The left side panel of a vending cart carries a touchscreen and card reader and lets air to a condenser; 1,500 a year. Measured from the front axle, the floor and the centreline, it fills the side from 20 mm ahead of the axle to 1,284 behind it, between seams at 435 mm up and at 846 mm in front, rising to 890; a rail face 387 mm out takes 4.2 mm screws with 11 mm heads, 445 mm up, at 180, 415, 650, 885, 1,120, 1,175 and 1,260, and brackets bonded inside hold the top. The 272 × 176 mm screen is centred at 985, 864 up and 409 out, tilted up 14°, with a plug 30 mm lower, and the reader's plug is at 1,220, 836 up; a 116 mm fan draws through the panel round 76, 580 up, a lamp's 3.5 mm lead passes through panel and rail at 104, 445 up, temperatures vary by 30 K either way, and our router takes 1.45 m.

At 1,302 mm long this panel fits the router but no mould that 1,500 a year would pay for, so it is thermoformed ASA with a 3 mm wall, then routed and drilled.

The side is upright at the bottom and leans in gently above 620 mm, which stiffens it. A bulge rises out of it to give the tilted screen a flat seat. The upper seam crosses the bulge, so the panel above continues it.

Heat drives the screw holes. ASA grows about 0.09 mm per metre and kelvin, so 30 K moves the last hole, 610 mm from the middle, by 1.6 mm. The screw at 650 has a 5 mm hole and locates the panel. The others have 7.5 mm, which gives 1.65 mm each way under the 11 mm heads.

Eight slots of 138 × 10 mm make 109 cm² of air inlet, as much as the fan's opening. Two 76 × 32 mm slots pass the plugs, and a 7.5 mm hole the lamp's lead. That hole, 546 mm from the middle screw, moves 1.5 mm against the rail. At 5 mm it would leave the 3.5 mm lead only 0.75 mm each way and pinch it; 7.5 mm gives 2 mm each way.

The model, in build123d:

```python
"""Left panel."""

from functools import cache
from math import cos, radians, sin
from build123d import *

X = Vector(1, 0, 0)
Y = Vector(0, 1, 0)
CUT, KEEP = Mode.SUBTRACT, Mode.INTERSECT
PANEL_HOLE = 5
WALL = 3
GAP = 2
HALF_W = 390
BELT_Z = 435
BAND_Z = 890
FRONT_BAND_Z = 846
FRONT_SEAM, REAR_SEAM = -20, 1284  # the front seam stands upright, and the side panels end at the rear corners to fit the router
UPRIGHT_Z, TUMBLE_R, BAND_R = 620, 4050, 600  # the sides lean in above UPRIGHT_Z, and faster above BAND_Z, in the next panel up
TUCK_Z, TUCK_R = 330, 900  # the panels below this one tuck under below TUCK_Z
LOUVRES, LOUVRE_PITCH, LOUVRE_L, LOUVRE_H, LOUVRE_AT = 8, 22, 138, 10, (81, 589)
SWEEP_X = 330  # the upper seam rises from the front seam to here
MARKER_X = 104
POD_X, POD_Z, POD_Y, POD_W, POD_H, POD_TILT = 985, 864, 409, 284, 188, 14
READER_AT = (1220, 836)
BELT_SCREWS, BELT_SCREW_Z = (180, 415, 650, 885, 1120, 1175, 1260), (424, 445)
FIXED_SCREW, SLIDING_HOLE = 650, 7.5  # a long panel is located by its middle screw, and grows under the heads of the others and past the lamp's lead


def block(x, y, z):
    """A box between the pairs of limits x, y and z."""
    return Solid.make_box(*(max(v) - min(v) for v in (x, y, z)), Plane((min(x), min(y), min(z))))


def rod(at, way, d, length):
    return Solid.make_cylinder(d / 2, length, Plane(at, z_dir=way))


def prisms(faces, way):
    return [Solid.extrude(face, way) for face in faces]


def bore(places, way, d, depth=12):
    """Drills a hole at each place, depth to either side of it."""
    add([rod(Vector(at) - Vector(way) * depth, way, d, 2 * depth) for at in places], mode=CUT)


def side_view(y):
    """A plane for sketches in x and z."""
    return Plane.XZ.offset(-y)


def shell(outer, inner, keep):
    with BuildPart() as skin:
        add(outer)
        add(inner, mode=CUT)
        add(keep, mode=KEEP)
    return skin.part


def half_width(z):
    return HALF_W - max(z - UPRIGHT_Z, 0) ** 2 / (2 * TUMBLE_R) - max(z - BAND_Z, 0) ** 2 / (2 * BAND_R) - max(TUCK_Z - z, 0) ** 2 / (2 * TUCK_R)


def flank(inset=0):
    """The left side between the seams: upright below, leaning in above."""
    point = lambda z: (inset - half_width(z), z)
    with BuildPart() as body:
        with BuildSketch(Plane.YZ.offset(FRONT_SEAM - 40)):
            with BuildLine():
                Polyline(point(1010), (-280, 1010), (-280, 400), point(400), point(UPRIGHT_Z))
                ThreePointArc(point(UPRIGHT_Z), point(760), point(BAND_Z))
                TangentArc(point(BAND_Z), point(1010), tangent=((BAND_Z - UPRIGHT_Z) / TUMBLE_R, 1))
            make_face()
        extrude(amount=REAR_SEAM - FRONT_SEAM + 80)
    return body.part


def pod_plane(inset=0):
    """The face of the bulge that carries the touchscreen, tilted up toward the buyer."""
    return Plane((POD_X, -POD_Y, POD_Z), x_dir=X, z_dir=(0, -cos(radians(POD_TILT)), sin(radians(POD_TILT)))).offset(-inset)


@cache
def pod(inset=0):
    with BuildPart() as bulge:
        with BuildSketch(pod_plane(inset)):
            RectangleRounded(POD_W - 1.4 * inset, POD_H - 1.4 * inset, 28 - 0.7 * inset)
        extrude(amount=-70, taper=-20)
        fillet(bulge.faces().sort_by(Axis(pod_plane().origin, pod_plane().z_dir))[-1].edges(), 6 - inset)
    return bulge.part


@cache
def kiosk_flank(inset=0):
    with BuildPart() as side:
        add(flank(inset))
        add(pod(inset))
    return side.part


def sweep_outline(lift, far):
    """The side view of what lies above (far high) or below the upper seam, moved up by lift."""
    a, c = (FRONT_SEAM, FRONT_BAND_Z + lift), (SWEEP_X, BAND_Z + lift)
    with BuildSketch(side_view(0)) as outline:
        with BuildLine():
            TangentArc(c, a, tangent=(-1, 0))
            Polyline(c, (1400, c[1]), (1400, far), (a[0] - 20, far), (a[0] - 20, a[1]), a)
        make_face()
    return outline.sketch.faces()


@cache
def side_windows(kiosk):
    with BuildSketch(side_view(0)) as windows:
        with Locations(LOUVRE_AT), GridLocations(0, LOUVRE_PITCH, 1, LOUVRES):
            SlotOverall(LOUVRE_L, LOUVRE_H)
        if kiosk:  # for the plugs of touchscreen and card reader
            with Locations((POD_X, POD_Z - 30), READER_AT):
                SlotOverall(76, 32)
    return [*windows.sketch.faces(), *sweep_outline(-GAP / 2, 950)]


def side_panel(kiosk):
    form = kiosk_flank if kiosk else flank
    with BuildPart() as panel:
        add(shell(form(), form(WALL), block((FRONT_SEAM + GAP / 2, REAR_SEAM - GAP / 2), (-480, -300), (BELT_Z + GAP / 2, BAND_Z))))
        add(prisms(side_windows(kiosk), Y * -480), mode=CUT)
        bore([(FIXED_SCREW, -HALF_W, BELT_SCREW_Z[1])], Y, PANEL_HOLE)
        bore([(x, -HALF_W, BELT_SCREW_Z[1]) for x in (MARKER_X, *BELT_SCREWS) if x != FIXED_SCREW], Y, SLIDING_HOLE)
    return panel.part


@cache
def make_left_panel():
    return side_panel(True)


result = make_left_panel()
```
